This part keeps the balls of a screw jack's thrust bearing apart, and holds them as one ring when a fitter takes the bearing to pieces.

Heights are from the plane of the ball centres, diameters from the bearing's axis.

- Balls: 15 of 6 mm, evenly spaced on a 33.5 mm pitch circle. Each must spin freely and touch a raceway above and below.
- Washers: flat faces at +2.6 and -2.6 mm. The part may touch neither, even when it hangs on the balls.
- Shaft: 25 mm, turning. Housing bore: 42 mm. Clear both.
- No ball may drop out, whichever way up the ring is held.
- Motion: the balls carry it round at half the shaft's speed, so at up to 2000 rpm when the shaft turns at its top speed of 4000 rpm. It takes no thrust, only their push and its own weight.
- Surroundings: grease, -20 to 80 °C.
- Quantity: 300,000 a year, at low cost.

The part carries almost nothing but has to trap 15 balls in a small space, so thin sheet will do. At 300,000 a year I press it from 0.4 mm DC01, a soft drawing steel.

It is a ring channel, 41.1 mm outside and 25.9 mm inside, which leaves 0.45 mm to housing and shaft. As drawn, the channel is 6.8 mm wide inside, so a ball drops in. The rims are then pressed over to 5.5 mm at each ball, and a further 0.15 mm a side between balls. The floor has 5.4 mm holes. A 6 mm ball passes neither opening but reaches both raceways.

The holes are pierced after drawing and leave webs of 1.57 mm, nearly four sheet thicknesses. The inside bends have a 0.8 mm radius, two thicknesses.

The channel runs from -1.9 to +1.6 mm. The leaning walls let it sink nearly 0.4 mm on the balls, which leaves about 0.3 mm to the lower washer. The width of the closed rims governs that gap, so it needs gauging.

CAD program (CadQuery, mm):

```python
"""Cage. The cage with both rims closed over the balls."""

import math

import cadquery as cq

BALLS = 15
PITCH_RADIUS = 16.75
SHEET = 0.4
CHANNEL = 7.6  # over both walls
FLOOR = -1.9  # underside
FOOT_RADIUS = 2 * SHEET  # inside
CREASE = -0.3  # the walls lean in from here
RIM = 1.6
MOUTH = 5.5  # between the rims at a ball, which has 0.1 of play to each wall
PINCH = 0.15  # each rim is pressed in so much further between two balls
POCKET = 5.4  # holes in the floor


def channel(top):
    """The cage while it is open: a ring channel with straight walls up to top, and a pocket for each ball."""
    outside = FOOT_RADIUS + SHEET
    flat = CHANNEL - 2 * outside
    ring = (
        cq.Workplane("XZ")
        .moveTo(PITCH_RADIUS - CHANNEL / 2, top)
        .vLineTo(FLOOR + outside)
        .tangentArcPoint((outside, -outside))
        .hLine(flat)
        .tangentArcPoint((outside, outside))
        .vLineTo(top)
        .hLine(-SHEET)
        .vLineTo(FLOOR + outside)
        .tangentArcPoint((-FOOT_RADIUS, -FOOT_RADIUS))
        .hLine(-flat)
        .tangentArcPoint((-FOOT_RADIUS, FOOT_RADIUS))
        .vLineTo(top)
        .close()
        .revolve(360, (0, 0, 0), (0, 1, 0))
    )
    pockets = (
        cq.Workplane("XY", origin=(0, 0, FLOOR))
        .polarArray(PITCH_RADIUS, 0, 360, BALLS)
        .circle(POCKET / 2)
        .extrude(SHEET + FOOT_RADIUS)
    )
    return ring.cut(pockets)


def wave(radius, pinch):
    """Points of a round outline that has this radius at each ball, and radius + pinch between two."""
    points = []
    for k in range(2 * BALLS):
        r = radius + pinch * (k % 2)
        angle = k * math.pi / BALLS
        points.append((r * math.cos(angle), r * math.sin(angle)))
    return points


def plug(wall, rim, pinch):
    """A solid from a circle at the crease to a wave at the rim."""
    return (
        cq.Workplane("XY", origin=(0, 0, CREASE))
        .circle(wall)
        .workplane(offset=RIM - CREASE)
        .spline(wave(rim, pinch), periodic=True, makeWire=True)
        .loft()
    )


cage = channel(CREASE)
for side in (1, -1):  # outer wall, inner wall
    wall = PITCH_RADIUS + side * (CHANNEL - SHEET) / 2
    rim = PITCH_RADIUS + side * (MOUTH + SHEET) / 2
    outer = plug(wall + SHEET / 2, rim + SHEET / 2, -side * PINCH)
    inner = plug(wall - SHEET / 2, rim - SHEET / 2, -side * PINCH)
    cage = cage.union(outer.cut(inner))

result = cage
```
